Between a drone motor's shaft, its magnet ring and its propeller sits a rotating top piece, needed 1,800 times a year. Measured down from the face that the propeller hub sits on, a 12 mm shaft, 12.05 mm where this piece grips it, is pressed in with its 16 mm head on top; a steel ring, 100.8 mm inside and 104 mm outside, ends 2.5 mm down, with a 0.5 mm bevel in its bore, and is bonded on; the upper bearing's inner ring, 17.1 mm outside, and a fixed 36 mm post both end at 9 mm, and the coils, out to 46 mm radius, at 10 mm. Four M4 hub screws on a 31 mm circle reach 6.5 mm deep. It carries 250 N and 8.5 N m at up to 4,600 rpm, and should draw air through the motor.

At 4,600 rpm the magnets must run true to the shaft, so the 12 mm bore and the spigot for the steel ring are turned in one chucking, from 6061 bar. It is balanced at the end, with ring, magnets and shaft in place.

The disc is only as thick as each zone needs. Out to 44 mm diameter it is 7.5 mm, which holds the screws' 6.5 mm and clears the fixed post by 1.5 mm. Beyond that it is 5 mm, leaving 5 mm of air above the coils. A 16.8 mm boss goes down the full 9 mm and stands on the bearing's inner ring alone.

At the rim a skirt, 100.76 mm outside and 96 mm inside, goes 6.5 mm down into the steel ring under a 2.5 mm flange. Its own 0.4 mm bevel and the ring's 0.5 mm leave 5.6 mm of bonding length. Twelve curved slots at 46 mm radius let the spinning bell throw warm air out. The propeller hub, 36 mm wide and longer than the bell is across, covers two of them and the ends of four more; the rest stay open.

The part in FreeCAD (millimetres):

```python
"""Motor bell. The propeller hub sits on the face at z = 90, and the brief's depths run down from there. The yoke is the steel ring."""

import math
import FreeCAD as App
import Part
from FreeCAD import Vector

CLAMP_TOP = 25
CASE_H = 18
MOTOR_Z = CLAMP_TOP + CASE_H
MOTOR_D = 104
POST_H = 38
BEARING = (12, 28, 8)
YOKE_BORE = 100.8
BELL_UNDER = 85
BELL_SEAT = 87.5
BELL_TOP = 90
BELL_HUB = (44, 82.5)
BELL_SKIRT = 96
BELL_SLOTS, BELL_SLOT_R, BELL_SLOT_W = 12, 46, 3.4
HUB_SCREW_R = 15.5


def sin(a):
    return math.sin(math.radians(a))


def cos(a):
    return math.cos(math.radians(a))


def ring_of(radius, count, start=0):
    return [Vector(radius * cos(start + 360 * k / count), radius * sin(start + 360 * k / count), 0) for k in range(count)]


def turned(profile):
    """A solid of revolution through (radius, place along the axis)."""
    points = [Vector(r, 0, h) for r, h in profile]
    face = Part.Face(Part.makePolygon(points + points[:1]))
    return face.revolve(Vector(0, 0, 0), Vector(0, 0, 1), 360)


def arc_slots(radius, width, count, arc, high):
    def at(r, a):
        return Vector(r * cos(a), r * sin(a), 0)

    inner, outer, half = radius - width / 2, radius + width / 2, arc / 2
    round_end = Vector(-sin(half), cos(half), 0) * (width / 2)
    end = at(radius, half) + round_end
    start = Vector(end.x, -end.y, 0)
    outline = Part.Wire([
        Part.Arc(at(outer, -half), at(outer, 0), at(outer, half)).toShape(),
        Part.Arc(at(outer, half), end, at(inner, half)).toShape(),
        Part.Arc(at(inner, half), at(inner, 0), at(inner, -half)).toShape(),
        Part.Arc(at(inner, -half), start, at(outer, -half)).toShape(),
    ])
    slot = Part.Face(outline).extrude(Vector(0, 0, high))
    return [slot.rotated(Vector(0, 0, 0), Vector(0, 0, 1), 360 * k / count) for k in range(count)]


def bell_profiles():
    """The skirt that the yoke is bonded on, then the top's edge."""
    foot, spigot, rim = MOTOR_Z + POST_H, YOKE_BORE / 2 - 0.02, MOTOR_D / 2
    return [(spigot - 0.4, foot), (spigot, foot + 0.4), (spigot, BELL_SEAT), (rim, BELL_SEAT), (rim, BELL_SEAT + 1)], [(rim - 2, BELL_TOP), (rim, BELL_SEAT + 1)]


def bell_recesses():
    """Inside the skirt, round the boss and round the hub: diameter and ceiling."""
    return [(16.8, BELL_HUB[1]), (BELL_HUB[0], BELL_UNDER)]


def bell_vents():
    return arc_slots(BELL_SLOT_R, BELL_SLOT_W, BELL_SLOTS, 20, BELL_TOP)


under, top = bell_profiles()
bore = BEARING[0] / 2
foot = under[0][1]
inside = [(bore, foot)]
level = foot
for island, ceiling in bell_recesses():
    inside += [(island / 2, level), (island / 2, ceiling)]
    level = ceiling
inside += [(BELL_SKIRT / 2, level), (BELL_SKIRT / 2, foot)]

bell = turned([*inside, *under, top[0], (bore + 0.5, BELL_TOP), (bore, BELL_TOP - 0.5)])
screws = [Part.makeCylinder(4 / 2, BELL_TOP, p) for p in ring_of(HUB_SCREW_R, 4, 45)]

result = bell.cut(bell_vents() + screws)
Part.show(result)
```
